- Non-return flap in a robot vacuum's dust bin: the airflow opens it, and it falls shut when the fan stops or the bin is carried.
- Datum: the corner where the bin's front wall meets the flat top of the inlet chimney; x to the rear, z up.
- Chimney mouth: x 0.35 to 12.4, y ±29.8. Its rim is flat and ends at x = 14.2, y = ±31.6.
- The front wall rises from the datum and leans forward by 1°. It is free to z = 17.
- The flap may swing up to 60° or more.
- Suction is under 1 kPa, so it must open easily.
- Grit, hair and some damp; it must stay supple.
- 200,000 a year.

A hinge with a pin would clog with hair, so the flap bends in its own material. Its section is the same along its whole width, so I extrude it in NBR and cut it to 62.4 mm. No mould is needed.

The section is an L. The leaf is 0.5 mm thick and 13.8 mm long. It overlaps the mouth by about 1.4 mm at the far edge and at both ends, and stays within the rim. Its weight is about 0.6 g; spread over the mouth's 720 mm² that is 8 Pa, so it is the rubber's stiffness that decides how far it opens. That has to be tried with the fan.

The upright leg is 8 mm high and gives the glue an area of 8 x 62 mm. Its back leans by the same 1° as the wall, so it lies flat against it. It is about 1 mm thick, twice the leaf, so the bending stays in the leaf.

The part in CadQuery (millimetres):

```python
"""Bin flap. A rubber leaf over the chimney, which the air lifts."""

import math
import cadquery as cq

DRAFT = 1.0
INLET = (-18.5, -6, -30, 30)
BIN = (-20.5, 60, -51, 51)
BIN_Z = (18.5, 65.7)
BIN_T = 2.2
CHIMNEY_Z = 42

FLAP_ROOT = BIN[0] + BIN_T - (CHIMNEY_Z - BIN_Z[0] - BIN_T) * math.tan(math.radians(DRAFT)) + 0.03
FLAP_L, FLAP_T = INLET[1] + 1.2 - FLAP_ROOT, 0.5
FLAP = [(0, 0), (FLAP_L, 0), (FLAP_L, FLAP_T), (1.2, FLAP_T), (0.9, 8), (-0.14, 8)]

flap = cq.Workplane("XZ").polyline(FLAP).close().extrude(INLET[3] + 1.2, both=True)

result = flap
```
